Harvest trolleys roll along greenhouse heating pipes on flanged rollers. This part carries the outer end of a roller's axle and shields the roller from feet and crops. Sizes are from the axle's centre.
- Axle: its 20 mm end stands against the part's inner face and has an M10 thread, 24 mm deep.
- Roller: the flange is 146 mm across and turns just inside. The bearing's inner ring may rest against the part.
- Frame: a steel box section 40 mm wide ends against the inner face, from 77 to 157 mm above the axle.
- Floor: 90 mm below the axle.
- Loads: 1,400 N upward, and 310 N sideways when a flange runs against its pipe.
- Damp air, knocks from other trolleys.
- 1,440 a year.

A flat plate welded to the box section can be bracket and shield at once. It is cut by laser from 6 mm S235 and painted with the frame.

The width is 170 mm, 12 mm more than the flange on each side, so from the axle up a shoe meets the plate first. The lowest part of the roller stays uncovered. It starts 161 mm above the axle, which leaves 4 mm over the box section for the weld, and ends 21 mm below the axle. That keeps it 69 mm off the floor.

The upward load runs in the plate's own plane. The side push decides the thickness. The box section holds only 40 mm of the plate's width, so 310 N at 77 mm bends a section of 40 x 6 mm with about 100 MPa. S235 yields at 235 MPa.

One 11 mm hole takes an M10 bolt into the axle, so a roller comes out without cutting a weld. The lower corners are cut off by 30 mm and all corners are rounded at 15 mm, so that they slide off whatever they touch.

The model, in build123d:

```python
"""Guard, lying on its inner face. The origin is the axle's centre, and y is up."""

from build123d import *

FRAME_LOW = 167
RAIL = (40, 80, 2)  # box section: wide, high, wall
FRAME_TOP = FRAME_LOW + RAIL[1]
ROLLER_Z = 90
GUARD = (170, 182, 6)
CLEAR = {3: 3.4, 4: 4.5, 5: 5.5, 6: 6.6, 8: 9, 10: 11, 12: 13.5}
UP = (Align.CENTER, Align.CENTER, Align.MIN)
CUT = Mode.SUBTRACT


def facing(point, way, across=None):
    """A place at point whose z looks along way."""
    return Location(Plane(point, x_dir=across, z_dir=way))


def rod(d, start, end, mode=Mode.ADD):
    way = Vector(end) - Vector(start)
    with Locations(facing(start, way)):
        Cylinder(d / 2, way.length, align=UP, mode=mode)


def disc(d, z0, z1, mode=Mode.ADD):
    rod(d, (0, 0, z0), (0, 0, z1), mode)


w, h, t = GUARD
top = FRAME_TOP + 4 - ROLLER_Z
with BuildPart() as guard:
    with BuildSketch():
        Polygon((-w / 2, top), (-w / 2, top - h + 30), (30 - w / 2, top - h), (w / 2 - 30, top - h), (w / 2, top - h + 30), (w / 2, top), align=None)
        fillet(vertices(), 15)
    extrude(amount=t)
    disc(CLEAR[10], 0, t, CUT)

result = guard.part
```
